Design the front cover of a wall-mounted socket board, 20,000 a year, splash-proof. Datum: middle of the rim's lower edge, moved forward into the plane of the front face, y up, z forward.

- Base: 122 x 500, rim at z -20. Its tongue, 1.3 thick and 3.4 high, stands 1.7 inside the outline and presses a 2.5 sponge cord. Six M4 inserts at x ±45.5, y 12, 227 and 488 have their heads flush with the rim.
- Three outlet plates, 108 x 95 x 2.5, lie flush at y 68, 174 and 280 on 2 mm foam squeezed to 1.4. Each has bosses at ±44, ±32 from its middle, reaching z -11, and passes on a 150 N pull.
- Six 18 mm breaker modules, centred at y 422: noses 45 high, shoulders just behind z -6. Two modules start open.
- A window, 115 x 110, centred at y 423, turns on 3 mm pins at y 466, z 21.5. Its two eyes, 3.8 wide, stand at x ±52.7. Two catch arms, 7 wide at x ±41, snap under lips at y 390.6, z 15.5, and two tongues on its upper edge hold it open at 100 degrees.
- The M4 cover screws have 7 mm heads and a 3 mm waist with a 1 mm O-ring, which seals the screw's well and keeps the undone screw in the cover. Two straps, 2 thick, carry the unscrewed cover by bosses at x -50, y 68 and 280.

The cover is a large insulating shell with many seats, so it is injection moulded in flame-retardant PC-ABS, with a face 2.5 thick and sides drafted 3 degrees.

The rim thickens to 4.6 to hold a groove 2.3 wide and 5 deep. With the tongue in, 1.6 remains for the cord, a squeeze of 36%. Six screw tubes end level with the rim and stand on the insert heads, which fixes that squeeze.

Each plate lies in a recess 3.9 deep, its own 2.5 plus 1.4 of foam. Cups with floors at z -11 carry its bosses, so the screws clamp plastic on plastic.

The breakers need a fascia at z -4 while the window turns well in front of it, so a hood rises to z 34 round a sloping well. The fascia is 2 thick, with a 46 high opening for two modules. The other four are to be broken out in half-module strips, along scores 1.1 deep. Scores above and below the strips alone would leave the four strips on each side in one piece, 36 wide, and none could be broken out singly. So eight upright scores, 1.1 deep and 46 high, part them in the fascia's front, with roots 0.5 wide that start at x ±27.2, ±36.2, ±45.2 and ±54.2 and run outward, 0.2 clear of the modules that they free. Lugs beside the window's eyes hold the pins.

CAD program (FreeCAD, mm):

```python
"""Cover."""

import math

import FreeCAD as App
import Part
from FreeCAD import Vector

DRAFT = 0.6
WIDTH, HEIGHT, CORNER, EDGE = 122, 500, 14, 4
SEAM = -20
WALL = 2.5
COVER_DRAFT = 3
MIDDLE = [(0, HEIGHT / 2)]
RIM, LIP, GROOVE = 4.6, 1.15, 5  # grooved rim of the cover
OUTLET_Y, OUTLET_PITCH = 280, 106
FIELDS = [(0, OUTLET_Y - k * OUTLET_PITCH) for k in range(3)]
PILLAR_X = 45.5
PILLAR_END = 12
PILLAR_Y = OUTLET_Y - OUTLET_PITCH / 2
PILLARS = [(s * PILLAR_X, y) for y in (PILLAR_END, PILLAR_Y, HEIGHT - PILLAR_END) for s in (-1, 1)]
SCREW_SEAT, SCREW_WELL = -8, 7.4
WAIST_D = 3
SCREW_CORD = 1
RING_SET = 0.8
SPRUE_D, SPRUES = 4.5, [(0, OUTLET_Y - 1.5 * OUTLET_PITCH), (0, 340)]  # the cover is fed from inside, into its face
STRAP_X = -50
STRAP_T = 2
STRAP_BOSSES = [(STRAP_X, y) for _, y in FIELDS[::2]]
HOOD = [(-5, 119.6, 349, 498.6), (15, 119.2, 361.3, 496), (35, 118.8, 366, 492.5)]  # z, width, lower and upper edge
HOOD_CORNER, HOOD_WALL = 13, 3.6
CROWN_Z, CROWN_R = 34, 300
WINDOW_W, WINDOW_H, WINDOW_R, WINDOW_Y, PANE = 115, 110, 10, 423, 2
RECESS_W, LINTEL_R = WINDOW_W + 1, 5
SILL, LINTEL = WINDOW_Y - WINDOW_H / 2 - 0.8, WINDOW_Y + WINDOW_H / 2 + 2.3  # the upper edge needs room to swing in
LEDGE_Z, LEDGE_LOW, LEDGE_HIGH, HINGE_FLOOR, GRIP_FLOOR, CATCH_FLOOR = 23, 384.5, 459.5, 7, 20.5, 12
PIVOT_Y = 43
PIVOT_Z = 21.5
PIVOT_D = 3
WINDOW_OPEN = 100
EYE_X, EYE_T, EYE_R, EYE_GAP = 52.7, 3.8, 3.8, 0.4  # each eye of the window turns between two lugs of the cover
STAY_X = 3.3
STAY_W = 4.5
STAY_Z = 18.5
STAY_BARB = 1.2
STAY_BITE = 0.35
CATCH_X = 41
CATCH_Y = -33.2
CATCH_W = 7
CATCH_Z = 15.5
CATCH_RAMP = 40
CATCH_BITE = 0.8
CATCH_LIP = WINDOW_Y + CATCH_Y + CATCH_BITE
RAIL_Y, FASCIA_Z, FASCIA_T = 422, -4, 2
MODULE = 18
MODULES = 6
OPEN_MODULES = 2
NOSE = 46
MODULE_PLAY, SCORE_ROOT, SCORE_DEPTH = 0.2, 0.5, 1.1  # a score's root lies wholly outside the modules that it frees
WELL_W, WELL_H = 110, 66
FOAM_SET = 1.4
PLATE_W, PLATE_H, PLATE_R, PLATE_GAP = 108, 95, 8.5, 0.7
PLATE_SEAT, LEDGE_T = -WALL - FOAM_SET, 2
BOSS_D, BOSS_Z, PILOT, CLEARANCE = 7.2, -11, 2.8, 3.9  # for 3.5 tapping screws
OPENING_W, OPENING_H = 84, 76  # in the cover behind each plate
PLATE_SCREWS = [(sx * 44, sy * 32) for sx in (-1, 1) for sy in (-1, 1)]


def rounded(w, h, r, centre):
    """The outline of a rounded rectangle, parallel to XY."""
    a, b = w / 2 - r, h / 2 - r
    arcs = [
        Part.makeCircle(r, centre + Vector(x, y, 0), Vector(0, 0, 1), 90 * k, 90 * k + 90)
        for k, (x, y) in enumerate([(a, b), (-a, b), (-a, -b), (a, -b)])
    ]
    edges = []
    for k, arc in enumerate(arcs):
        following = arcs[(k + 1) % 4]
        edges += [arc, Part.makeLine(arc.Vertexes[-1].Point, following.Vertexes[0].Point)]
    return Part.Wire(edges)


def slab(w, h, r, z0, z1, at, draft=DRAFT):
    """Rounded rectangles on z0, extruded to z1 and narrowing by the draft."""
    height = abs(z1 - z0)
    t = lean(height, draft)
    solids = []
    for x, y in at:
        if r:
            ends = [rounded(w, h, r, Vector(x, y, z0)), rounded(w - 2 * t, h - 2 * t, r - t, Vector(x, y, z1))]
            solid = Part.makeLoft(ends, True, True)
        else:
            # A wedge narrows along its y axis, which is turned up or down
            solid = Part.makeWedge(-w / 2, 0, -h / 2, t - h / 2, t - w / 2, w / 2, height, h / 2, h / 2 - t, w / 2 - t)
            turn = App.Rotation(Vector(1, 0, 0), 90 if z1 > z0 else -90)
            solid.Placement = App.Placement(Vector(x, y, z0), turn)
        solids.append(solid)
    return solids


def post(d, z0, z1, at, draft=DRAFT):
    """Round bosses or cored holes, d across on z0 and narrowing toward z1."""
    height = abs(z1 - z0)
    return [
        Part.makeCone(d / 2, d / 2 - lean(height, draft), height, Vector(x, y, z0), Vector(0, 0, z1 - z0))
        for x, y in at
    ]


def band(w, h, r, wide, z0, z1, at, draft=0):
    """A closed rib, groove or gasket, given by its outside and its width on z0."""
    hole = wide - lean(abs(z1 - z0), draft)
    outside = Part.makeCompound(slab(w, h, r, z0, z1, at, draft))
    return outside.cut(slab(w - 2 * hole, h - 2 * hole, r - hole, z1, z0, at, draft))


def lean(height, draft=DRAFT):
    return height * math.tan(math.radians(draft))


def pair(x, y=0):
    return [(-x, y), (x, y)]


def in_fields(points):
    return [(x, y + field) for _, field in FIELDS for x, y in points]


def across(y0, y1, z0, z1, draft=DRAFT):
    """A strip over the whole width."""
    return slab(WIDTH, y1 - y0, 0, z0, z1, [(0, (y0 + y1) / 2)], draft)


def crown(under=0, y=0):
    """The cylinder on which the hood's front and the window lie."""
    cylinder = Part.makeCylinder(CROWN_R - under, 2 * WIDTH)
    # Turned so that its seam lies at the back
    cylinder.Placement = App.Placement(Vector(-WIDTH, y, CROWN_Z - CROWN_R), App.Rotation(Vector(0, 1, 0), 90))
    return cylinder


def prism(corners, along):
    """A polygon, extruded evenly to both sides of its plane."""
    face = Part.Face(Part.makePolygon(corners + corners[:1]))
    return face.translated(along * -0.5).extrude(along)


def swung(y, z):
    """Where a point of the window lies in the cover when the flap is open."""
    arm = App.Rotation(Vector(0, 0, 1), -WINDOW_OPEN).multVec(Vector(y - PIVOT_Y, z - PIVOT_Z, 0))
    return WINDOW_Y + PIVOT_Y + arm.x, PIVOT_Z + arm.y


def hood(wall=0):
    sections = [
        rounded(w - 2 * wall, high - low - 2 * wall, HOOD_CORNER - wall, Vector(0, (low + high) / 2, z))
        for z, w, low, high in HOOD
    ]
    body = Part.makeLoft(sections, True, False, False, 8).common(crown(wall, WINDOW_Y))
    if not wall:
        front = max(body.Faces, key=lambda f: f.CenterOfMass.z)
        body = body.makeFillet(0.8, front.Edges)
    return body


def well(wall=0):
    """The hollow in front of the fascia; with a wall, it spans the hood."""
    low, high = NOSE / 2 + 1.5 + wall, WELL_H / 2 + 1.3 * wall
    inner, outer = MODULES * MODULE / 2 + MODULE_PLAY + SCORE_ROOT + 2 * wall, WELL_W / 2 + 2 * wall
    floor = FASCIA_Z - wall
    side = [(-low, floor), (low, floor), (high, LEDGE_Z), (-high, LEDGE_Z)]
    end = [(-inner, floor), (inner, floor), (outer, LEDGE_Z), (-outer, LEDGE_Z)]
    lengthwise = prism([Vector(0, RAIL_Y + y, z) for y, z in side], Vector(WIDTH, 0, 0))
    upright = prism([Vector(x, RAIL_Y, z) for x, z in end], Vector(0, WIDTH, 0))
    return lengthwise.common(upright)


def cover_room():
    """The inside of the cover, behind its recesses."""
    room = slab(WIDTH - 2 * RIM, HEIGHT - 2 * RIM, CORNER - RIM, SEAM, -WALL, MIDDLE)[0]
    room = room.fuse(hood(HOOD_WALL))
    room = room.cut(well(FASCIA_T))
    room = room.cut(across(LEDGE_LOW, LEDGE_HIGH, CROWN_Z, GRIP_FLOOR - LEDGE_T))
    room = room.cut(across(LEDGE_HIGH - LEDGE_T, LINTEL + HOOD_WALL, CROWN_Z, HINGE_FLOOR - WALL))
    room = room.cut(across(SILL - 20, LEDGE_LOW + WALL, CROWN_Z, GRIP_FLOOR - LEDGE_T))
    room = room.cut(slab(CATCH_W + 5, 6.4, 0, LEDGE_Z, CATCH_FLOOR - LEDGE_T, pair(CATCH_X, CATCH_LIP)))
    room = room.cut(slab(PLATE_W + 9, PLATE_H + 2 * (PLATE_GAP + LEDGE_T), PLATE_R + 5, 0, PLATE_SEAT - LEDGE_T, FIELDS))
    # Screw tubes; ribs tie those at the ends to the walls
    room = room.cut(post(SCREW_WELL + 4, CROWN_Z, SEAM, PILLARS))
    room = room.cut(slab(2.8, 8, 0, CROWN_Z, SCREW_SEAT - 1, pair(PILLAR_X, 5) + pair(PILLAR_X, HEIGHT - 5)))
    # Stubs of the sprues, and bosses for the straps
    room = room.cut(post(SPRUE_D, 0, SEAM, SPRUES, 1))
    room = room.cut(post(BOSS_D + 0.4, 0, SEAM + STRAP_T, STRAP_BOSSES))
    return room.fuse(post(PILOT, SEAM + STRAP_T, PLATE_SEAT - LEDGE_T + 0.4, STRAP_BOSSES))


def recess():
    """Under the window: hinge trough, gasket ledge, and room for the grips."""
    top, pivot = WINDOW_H / 2, WINDOW_Y + PIVOT_Y
    stop_y, stop_z = swung(top, CROWN_Z - CROWN_R + math.sqrt((CROWN_R - PANE) ** 2 - top ** 2))
    y, z = swung(top + STAY_BARB - STAY_BITE, STAY_Z + 0.6)
    room = slab(RECESS_W, LINTEL - SILL, WINDOW_R + 0.5, CROWN_Z + 1, HINGE_FLOOR, [(0, (SILL + LINTEL) / 2)])[0]
    room = room.fuse(slab(RECESS_W, 30, LINTEL_R, CROWN_Z + 1, HINGE_FLOOR, [(0, LINTEL - 15)]))
    room = room.cut(across(LEDGE_LOW, LEDGE_HIGH, HINGE_FLOOR, LEDGE_Z))
    room = room.cut(across(SILL - 5, WINDOW_Y, HINGE_FLOOR, GRIP_FLOOR))
    # Hinge lugs, ribs that stop the open flap's upper edge, and the ridge for its tongues
    for x, wide in ((EYE_X - EYE_T - EYE_GAP, EYE_T), (EYE_X + 1.5 * EYE_T + EYE_GAP, 2 * EYE_T)):
        room = room.cut(slab(wide, 11, 0, HINGE_FLOOR, LEDGE_Z, pair(x, stop_y - 5.5)))
        room = room.cut(slab(wide, 2 * (stop_y - pivot), 0, HINGE_FLOOR, PIVOT_Z + EYE_R, pair(x, pivot)))
    room = room.cut(slab(40, WALL, 0, HINGE_FLOOR, stop_z + 2.5, pair(EYE_X - EYE_T - 20, stop_y - WALL / 2)))
    ridge = [Vector(0, y - 0.1, HINGE_FLOOR), Vector(0, y + 1.5 * (z - HINGE_FLOOR), HINGE_FLOOR), Vector(0, y, z)]
    return room.cut(prism(ridge, Vector(2 * (STAY_X + STAY_W), 0, 0)))


def catch_notch():
    """The section of a catch's pocket in the well's lower wall; a slot from behind forms the ramp that the barb rests under"""
    slot, back = CATCH_BITE + 0.6, CATCH_FLOOR - 2 * LEDGE_T
    corners = [(-0.1, LEDGE_Z), (0, CATCH_Z), (-slot, CATCH_Z - lean(slot, CATCH_RAMP)), (-slot - 0.1, back), (0.3, back), (0.2, CATCH_FLOOR), (4, CATCH_FLOOR), (4, LEDGE_Z)]
    return [(CATCH_LIP + y, z) for y, z in corners]


cups, root = in_fields(PLATE_SCREWS), FASCIA_Z - SCORE_DEPTH
cover = slab(WIDTH, HEIGHT, CORNER, SEAM, 0, MIDDLE, COVER_DRAFT)[0]
cover = cover.makeFillet(EDGE, [e for e in cover.Edges if e.CenterOfMass.z > -0.01])
cover = cover.fuse(hood())
cover = cover.cut(cover_room())
# Socket fields with cups for the plates' bosses, screw wells with a bore for the O-ring, gasket groove
cover = cover.cut(slab(OPENING_W, OPENING_H, 3, PLATE_SEAT, BOSS_Z, FIELDS))
cover = cover.fuse(post(BOSS_D + 4.4, PLATE_SEAT, BOSS_Z - LEDGE_T, cups))
cover = cover.cut(slab(PLATE_W + 2 * PLATE_GAP, PLATE_H + 2 * PLATE_GAP, PLATE_R + PLATE_GAP, 0, PLATE_SEAT, FIELDS))
cover = cover.cut(post(BOSS_D + 0.4, PLATE_SEAT, BOSS_Z, cups))
cover = cover.cut(post(CLEARANCE, BOSS_Z, BOSS_Z - LEDGE_T, cups))
cover = cover.cut(post(SCREW_WELL + 2 * lean(CROWN_Z - SCREW_SEAT), CROWN_Z, SCREW_SEAT, PILLARS))
cover = cover.cut(post(WAIST_D + 2 * RING_SET * SCREW_CORD, SEAM, SCREW_SEAT - 2, PILLARS))
cover = cover.cut(post(4.2, SCREW_SEAT - 2, SCREW_SEAT, PILLARS))
cover = cover.cut(band(WIDTH - 2 * LIP, HEIGHT - 2 * LIP, CORNER - LIP, RIM - 2 * LIP, SEAM, SEAM + GROOVE, MIDDLE, DRAFT))
# Fascia with its opening, and the scores round its half-module break-out strips
cover = cover.cut(recess())
cover = cover.cut(well())
cover = cover.cut(slab(OPEN_MODULES * MODULE + 2 * MODULE_PLAY, NOSE, 0, FASCIA_Z, FASCIA_Z - FASCIA_T, [(0, RAIL_Y)], 0))
scores = [(0, RAIL_Y + s * (NOSE / 2 + MODULE_PLAY)) for s in (-1, 1)]
cover = cover.cut(slab(MODULES * MODULE + 2 * (MODULE_PLAY + SCORE_ROOT), 2 * SCORE_ROOT, 0, FASCIA_Z, root, scores, 10))
for k in range(OPEN_MODULES + 1, MODULES + 1):
    # Upright scores, which slope on the side of the strip that they free
    x = k * MODULE / 2 + MODULE_PLAY
    score = [(x - 2, FASCIA_Z), (x, root), (x + SCORE_ROOT, root), (x + SCORE_ROOT, FASCIA_Z)]
    for s in (-1, 1):
        cover = cover.cut(prism([Vector(s * across_x, RAIL_Y, z) for across_x, z in score], Vector(0, NOSE, 0)))
for x, _ in pair(CATCH_X):
    cover = cover.cut(prism([Vector(x, y, z) for y, z in catch_notch()], Vector(CATCH_W + 1.2, 0, 0)))
# Pin holes; side cores open them outward
cover = cover.cut(Part.makeCylinder(PIVOT_D / 2, WIDTH, Vector(-WIDTH / 2, WINDOW_Y + PIVOT_Y, PIVOT_Z), Vector(1, 0, 0)))

result = cover.removeSplitter()
Part.show(result)
```
